The front bearing of a servo motor sits in an aluminium shield that loosens its grip when warm. This part holds the bearing's outer ring still, pressing it forward onto a circlip. Heights are from the bearing's rear face, toward the winding.

- Outer ring: 72 mm outside with a 0.8 mm edge chamfer, 61 mm inside. The seal and inner ring must not be touched.
- Shield boss: 92 mm outside, its face at −0.3 mm, with six M3 tapped holes on an 82 mm circle, 60° apart.
- Winding resin: starts at 4.5 mm.
- Clamp force: at least 1 kN, kept up to 110 °C.
- Quantity: 3,000 a year.

A flat ring does this, as long as it is stiff and springs a little. I laser-cut it from 3 mm S355 plate, drill and countersink it in a jig, and zinc plate it.

The bore is 63 mm, so it bears on the outer ring and stays clear of the seal inside 61 mm. The outside is 95 mm and covers the boss.

The boss face lies 0.3 mm lower than the bearing. When the screws pull the plate down it bends over that step and keeps pressing on the ring as parts grow and settle. I estimate 2 to 6 kN, to be measured.

Only 4.5 mm is free before the winding. Countersunk screws end flush with the plate and leave 1.5 mm; pan heads, 2.4 mm high, would reach the resin. The 6.8 mm countersinks keep 3.1 mm of plate to the outer edge.

CAD program (FreeCAD, mm):

```python
"""Bearing retainer."""

from math import cos, radians, sin
import FreeCAD as App
import Part
from FreeCAD import Vector

RETAINER = (63, 95, 3)
RETAINER_PCD = 82
RETAINER_SCREWS = 6
SINK_D = 6.8
CLEARANCE = {3: 3.4, 4: 4.5, 5: 5.5}
RETAINER_HOLES = [360 * k / RETAINER_SCREWS for k in range(RETAINER_SCREWS)]


def polar(radius, angle):
    return radius * cos(radians(angle)), radius * sin(radians(angle))


bore, outside, thickness = RETAINER
retainer = Part.makeCylinder(outside / 2, thickness)
retainer = retainer.cut(Part.makeCylinder(bore / 2, thickness))

# a 90 degree countersink is as deep to its tip as its radius
sink_depth = SINK_D / 2
for angle in RETAINER_HOLES:
    x, y = polar(RETAINER_PCD / 2, angle)
    hole = Part.makeCylinder(CLEARANCE[3] / 2, thickness + 2, Vector(x, y, -1))
    sink = Part.makeCone(0, SINK_D / 2, sink_depth, Vector(x, y, thickness - sink_depth))
    retainer = retainer.cut(hole).cut(sink)

result = retainer.removeSplitter()
Part.show(result)
```
